- Carries filter cubes in a microscope attachment and brings each of four places into the beam, within ±0.1°. 200 a year.
- Heights count down from its top face; a fixed bridge is 1 mm above.
- Bearings: two, 10 x 19 x 5 mm, from 2.5 to 12.5 mm down.
- Cubes: centred 33 mm out, at 0°, 90°, 180° and 270°, backs 17 mm out, top 7.5 mm down. They slide in radially on 60° dovetails, 4 mm high, 36 mm across sharp corners. An M3 cone-pointed screw locks each, 43 mm out and 9.5 mm down, from its clockwise side seen from above. Below the dovetails the cubes are 36 mm wide; from 49 mm out, screw heads stand 2 mm above these shoulders.
- Detent: 4 mm ball from above, 56 mm out at 270° with the beam at 0°, pressed with 1.65 N.
- Toothed aluminium ring: 110.9 mm bore, widened to 115.6 mm in its top 2 mm, 5.5 mm high, flush on top.
- Hall sensors above: 47 mm out at 73° and 107° for 3 x 5 mm magnets; 54.5 mm out at 130° for 1.5 x 2 mm magnets.
- View: 20 mm clear.
- Thumb force: 3 N at 61.8 mm radius.

Position accuracy decides this part. It is turned from 6061-T6, so bearing bore and ring seat can run true to each other, then milled for the cube seats.

- **Detent:** four V notches with 30° flanks lie 56 mm out, where 0.1° is 0.1 mm. The ball holds with 1.65 x tan 30° x 56 = 53 N mm, under 1 N at the thumb before friction. Hard anodising protects the ball's track.
- **Bearings:** the bore is 19.02 mm and the rings are bonded in, because a press fit would squeeze such thin rings.
- **Cube seats:** the dovetail slots have 0.1 mm of play. A recess between 17 and 30 mm radius takes the cubes' backs and lets the dovetail cutter run out.
- **Web:** 7.1 mm above the cubes leaves 2.1 mm under the 5 mm magnets.
- **View:** 31 mm apertures stay clear of it.
- **Ring:** its 111 mm seat ends at a flange, which sets the height.
- **Code:** four inner magnets give each place its own two-bit reading. Four outer ones confirm that a place has arrived.

The model, in CadQuery:

```python
"""Turret disc. Heights count up from a plane 53 mm below its top face."""

from math import cos, radians, sin, tan
import cadquery as cq

PITCH_R = 33
BEAM_Z = 24
INNER_R = 3.5
DISC_TOP, DISC_Z, RING_Z, FLANGE_Z = 53, 40.5, 47.5, 51
DISC_R, SEAT_R, BOSS_R, HUB_R, RAIL_R = 57.7, 55.5, 55, 17, 30
APERTURE_D = 31
DISH_R = 53
DISH_Z = 52.7
ROOF_Z, RAIL_Z, RAIL_END, SLOT_W, GROOVE, GROOVE_AT = 45.6, 41.7, 48, 37, (26, 7), (46, 29.5)
LOCK_X = 43
LOCK_Y = 26
LOCK_Z = 43.5
BEARING = (10, 19, 5)
INDEX_R, INDEX_SENSOR, INDEX_MAGNET = 54.5, 130, (1.5, 2)
INDEX_MAGNETS = [INDEX_SENSOR + 90 * k for k in range(4)]
CODE_R, MAGNET, SENSORS = 47, (3, 5), (73, 107)
CODE_MAGNETS = (*SENSORS, SENSORS[1] - 90, SENSORS[0] + 180)
VEE_W = 3.4
VEE_SLOPE = 30
VEE_Z = DISC_TOP - VEE_W / 2 * tan(radians(VEE_SLOPE))
CUBE_W = 36
CUBE_SHOULDER = 17.5
CUBE_TOP = 21.5
DOVETAIL_ANGLE = 60


def polar(r, angle):
    return r * cos(radians(angle)), r * sin(radians(angle))


def level(z):
    return cq.Workplane("XY", origin=(0, 0, z))


def span(x0, x1, y0, y1, z0, z1):
    return cq.Workplane("XY", origin=(x0, y0, z0)).box(x1 - x0, y1 - y0, z1 - z0, centered=False)


def holes(z, points, d, depth):
    """The tools for holes down from height z."""
    return level(z).pushPoints(points).circle(d / 2).extrude(-depth)


def dovetail_section(play=0):
    """The cube's 60 degree slide, seen from its front."""
    top = CUBE_TOP + play
    half = lambda z: CUBE_W / 2 + play - (CUBE_TOP - z) / tan(radians(DOVETAIL_ANGLE))
    return [(-half(CUBE_SHOULDER), CUBE_SHOULDER), (half(CUBE_SHOULDER), CUBE_SHOULDER), (half(top), top), (-half(top), top)]


BEARING_SEAT_R = (BEARING[1] + 0.02) / 2  # the thin rings are bonded with retaining compound: a sure press fit would close their raceways
DISC = [(BEARING_SEAT_R, DISC_Z), (BOSS_R, DISC_Z), (BOSS_R, RING_Z - 1), (SEAT_R, RING_Z - 0.5), (SEAT_R, FLANGE_Z), (DISC_R, FLANGE_Z), (DISC_R, DISC_TOP),
        (DISH_R + 0.3, DISC_TOP), (DISH_R, DISH_Z), (BEARING[1] / 2 - 1.2, DISH_Z), (BEARING[1] / 2 - 1.2, DISC_Z + 2 * BEARING[2]), (BEARING_SEAT_R, DISC_Z + 2 * BEARING[2])]

lock_notch = (
    span(LOCK_X - 6, BOSS_R, -BOSS_R, -LOCK_Y, DISC_Z, ROOF_Z)
    .edges("|Z and <X and >Y").fillet(INNER_R)
)
lock_hole = (
    cq.Workplane("XZ", origin=(0, -LOCK_Y, 0))
    .center(LOCK_X, LOCK_Z).circle(1.5).extrude(-12)
)
vee = (
    cq.Workplane("YZ", origin=(DISH_R - 0.5, 0, 0))
    .polyline([(0, VEE_Z), (VEE_W / 2, DISC_TOP), (-VEE_W / 2, DISC_TOP)]).close()
    .extrude(DISC_R - DISH_R + 1)
)
seat = (
    cq.Workplane("YZ", origin=(HUB_R + 5, 0, BEAM_Z))
    .polyline(dovetail_section(ROOF_Z - BEAM_Z - CUBE_TOP)).close()
    .extrude(BOSS_R)
    .union(span(HUB_R + 5, DISC_R, -SLOT_W / 2, SLOT_W / 2, DISC_Z, RAIL_Z))
    .union(span(RAIL_END, DISC_R, -SLOT_W / 2, SLOT_W / 2, DISC_Z, ROOF_Z))
    .union(lock_notch)
    .union(level(ROOF_Z).center(PITCH_R, 0).circle(APERTURE_D / 2).extrude(DISC_TOP - ROOF_Z))
    .union(lock_hole)
    .union(level(DISC_Z).center(*GROOVE_AT).slot2D(*GROOVE).extrude(RAIL_Z - DISC_Z))
    .union(vee)
)

disc = (
    cq.Workplane("XZ")
    .polyline(DISC).close()
    .revolve(360, (0, 0, 0), (0, 1, 0))
    .cut(level(DISC_Z).circle(RAIL_R).circle(HUB_R).extrude(ROOF_Z - DISC_Z))
)
for k in range(4):
    disc = disc.cut(seat.rotate((0, 0, 0), (0, 0, 1), 90 * k))
disc = (
    disc
    .cut(holes(DISC_TOP, [polar(INDEX_R, a) for a in INDEX_MAGNETS], INDEX_MAGNET[0] + 0.1, INDEX_MAGNET[1]))
    .cut(holes(DISH_Z, [polar(CODE_R, a) for a in CODE_MAGNETS], MAGNET[0] + 0.1, MAGNET[1]))
)

result = disc
```
